Two track rollers push and pull a drum manipulator's slide through level slots. Please design the running surface for them.

Each slot is cut through a 15 mm steel plate, 156 mm long and 82.4 mm high, with 10 mm corner radii. A roller of 72 mm diameter and 29 mm width runs in it. The roller spans from 1 mm inside the plate's inner face to 13 mm beyond its outer face. It rolls 77 mm to and fro about the middle of the slot.

One strip goes above and one below each roller, with 72.4 mm between their tracks. M6 tapped holes are ready in the plate, 43 mm either side of the slot's middle and 53.2 mm above and below its centre line. Another plate sweeps past 15 mm outside this one.

Load: up to 13.25 kN a roller, rolling at every lift. 160 a year.

Contact pressure settles the material. Over a 27 mm track, 13.25 kN under a 36 mm radius gives 0.418 x √(491 x 210,000/36) = about 710 MPa, at which soft structural steel yields under its surface. So the strip is O1 tool steel, milled, hardened, then ground on its track.

Its section is an L. A lip 5 mm thick reaches 15 mm into the slot and bears on the slot's edge, so the roller's load goes into the plate there and the screws mainly hold the strip on. The 12 mm part outside widens the track to 27 mm.

At a sharp inside corner between the two, O1 can crack in the quench. So a round-bottomed groove, 3 mm wide and 1.5 mm deep with 1.4 mm radii, is milled into the back of the 12 mm part right beside the lip. This also clears the slot's edge and leaves the lip's seat whole.

At 130 mm long it fits the 136 mm between the slot's corner radii and leaves about 27 mm beyond the roller's contact at each end.

The M6 heads sink 6.5 mm into counterbores, so nothing stands out toward the passing plate.

CAD program (build123d, mm):

```python
"""Wear strip, as it lies above the roller.

x runs along the slot from its middle, y up from the track, which is 36.2 above the slot's centre line, and z out from the plate's outer face.
"""

from math import radians, sin, tan
from build123d import *

UP = (0, 0, 1)
RIGHT = (1, 0, 0)
UNDER = (Align.CENTER, Align.CENTER, Align.MAX)
SIDES = (-1, 1)
CLEAR = {4: 4.5, 5: 5.5, 6: 6.6, 8: 9, 10: 11, 12: 13.5, 16: 17.5, 20: 22}  # ISO 273, medium
SLIDE_T = 15
STRIP_L, STRIP_W, STRIP_T, STRIP_LIP, STRIP_PITCH, STRIP_HOLE_Y, STRIP_SINK = 130, 28, 12, 5, 86, 17, 6.5
GROOVE_W, GROOVE_H, GROOVE_R = 3, 1.5, 1.4  # beside the lip: keeps the inside corner from cracking in the quench, and clears the slot's edge


def at(x=0, y=0, z=0, way=UP, across=None):
    """A place whose z axis points along way."""
    return Location(Plane((x, y, z), x_dir=across or (RIGHT if abs(way[0]) < 1e-9 else (-way[1], way[0], 0)), z_dir=way))


def rounded_path(corners, closed=True):
    """Lines through the corners, with an arc wherever a corner has a radius."""
    spots, runs = [Vector(*c[:2]) for c in corners], []
    for k, (corner, spot) in enumerate(zip(corners, spots)):
        if len(corner) < 3:
            runs.append([spot])
            continue
        before, after = (spots[k - 1] - spot).normalized(), (spots[(k + 1) % len(spots)] - spot).normalized()
        half, radius = radians(before.get_angle(after)) / 2, corner[2]
        runs.append([spot + before * (radius / tan(half)), spot + (before + after).normalized() * (radius / sin(half) - radius), spot + after * (radius / tan(half))])
    edges = []
    for k, run in enumerate(runs):
        if len(run) == 3:
            edges.append(Edge.make_three_point_arc(*run))
        if closed or k + 1 < len(runs):
            edges.append(Edge.make_line(run[-1], runs[(k + 1) % len(runs)][0]))
    return Wire(edges)


def outline(corners):
    face = Face(rounded_path(corners))
    return face if face.normal_at().Z > 0 else Face(rounded_path(corners[::-1]))


def through(diameter, *spots):
    """Holes right through the part that is being built."""
    with Locations(*spots or [(0, 0)]):
        Hole(diameter / 2)


def blind(diameter, depth, *places):
    """Holes that go in against each place's z axis."""
    with Locations(*places):
        Cylinder(diameter / 2, depth, align=UNDER, mode=Mode.SUBTRACT)


holes = [at(s * STRIP_PITCH / 2, STRIP_HOLE_Y, STRIP_T) for s in SIDES]
with BuildPart() as strip:
    extrude(Plane.YZ * outline([(0, -SLIDE_T), (STRIP_LIP, -SLIDE_T), (STRIP_LIP, GROOVE_H, GROOVE_R), (STRIP_LIP + GROOVE_W, GROOVE_H, GROOVE_R), (STRIP_LIP + GROOVE_W, 0), (STRIP_W, 0), (STRIP_W, STRIP_T), (0, STRIP_T)]), STRIP_L / 2, both=True)
    through(CLEAR[6], *holes)
    blind(11, STRIP_SINK, *holes)

result = strip.part
```
